Surplus gas leaves a battery's vent plug through a porous disc on top, and this cover shields the disc from dirt and knocks without choking it. The plug's polypropylene housing has a flat roof 46 mm across. From it rises a collar 40.6 mm in diameter, with its lip and the disc's upper face no more than 8 mm above the roof. Gas must escape all round, through a total area clearly larger than the 6 mm vent hole below the disc. The cover stays on for life, indoors at -20 to 55 °C. Plan for 48,000 a year.

I mould the cover in polypropylene, so that it can be welded to the housing.

It is a round cup, 47 mm across and 15 mm high, with 2.2 mm walls and a 4 mm radius on the top edge. Its ceiling ends 13.6 mm above the roof, which leaves 5.6 mm over the collar's lip for gas to spread.

Welding the whole rim would shut the gas in. Instead, six ribs inside, each 1.6 mm wide, meet the collar and reach 1.2 mm below the rim to stand on the roof. Only they are welded.

Gas runs down between the ribs and out under the rim. The outlet is about π × 42.6 × 0.8 less the ribs, or 99 mm², against 28 mm² for the 6 mm vent.

That holds for the gap of 0.8 mm that is left after welding. The ribs sink about 0.4 mm into the weld, so if they were moulded to reach only 0.8 mm below the rim, they would leave only 50 mm². They are therefore 0.4 mm longer, and the welder must stop at a gap of 0.8 mm.

Walls and ribs have draft, so the part leaves a plain two-part mould.

CAD program (build123d, mm):

```python
"""Plug cap."""

from math import radians, tan
from build123d import *

DRAFT = 0.55
SLOPE = tan(radians(DRAFT))
COLLAR_D = 40.6
CAP_D, CAP_H, CAP_R = 47, 15, 4
CAP_WALL, CAP_GAP, CAP_RIBS, CAP_RIB_W = 2.2, 0.8, 6, 1.6
CAP_MELT = 0.4  # of the ribs' length, sinks into the weld and leaves CAP_GAP under the rim
ON_FLOOR = (Align.CENTER, Align.CENTER, Align.MIN)

bore, ceiling = CAP_D / 2 - CAP_WALL, CAP_H - CAP_WALL
crest = COLLAR_D / 2 - (ceiling + CAP_GAP) * SLOPE
with BuildPart() as cap:
    with BuildSketch():
        Circle(CAP_D / 2)
    extrude(amount=CAP_H, taper=1)
    fillet(cap.edges().group_by(Axis.Z)[-1], CAP_R)
    Cone(bore, bore - ceiling * SLOPE, ceiling, align=ON_FLOOR, mode=Mode.SUBTRACT)
    with BuildSketch(Plane.XY.offset(ceiling)):  # only these ribs are welded on; surplus gas leaves between them and under the rim
        with PolarLocations(crest, CAP_RIBS):
            Rectangle(CAP_WALL, CAP_RIB_W, align=(Align.MIN, Align.CENTER))
    extrude(amount=-ceiling - CAP_GAP - CAP_MELT, taper=DRAFT)

result = cap.part
```
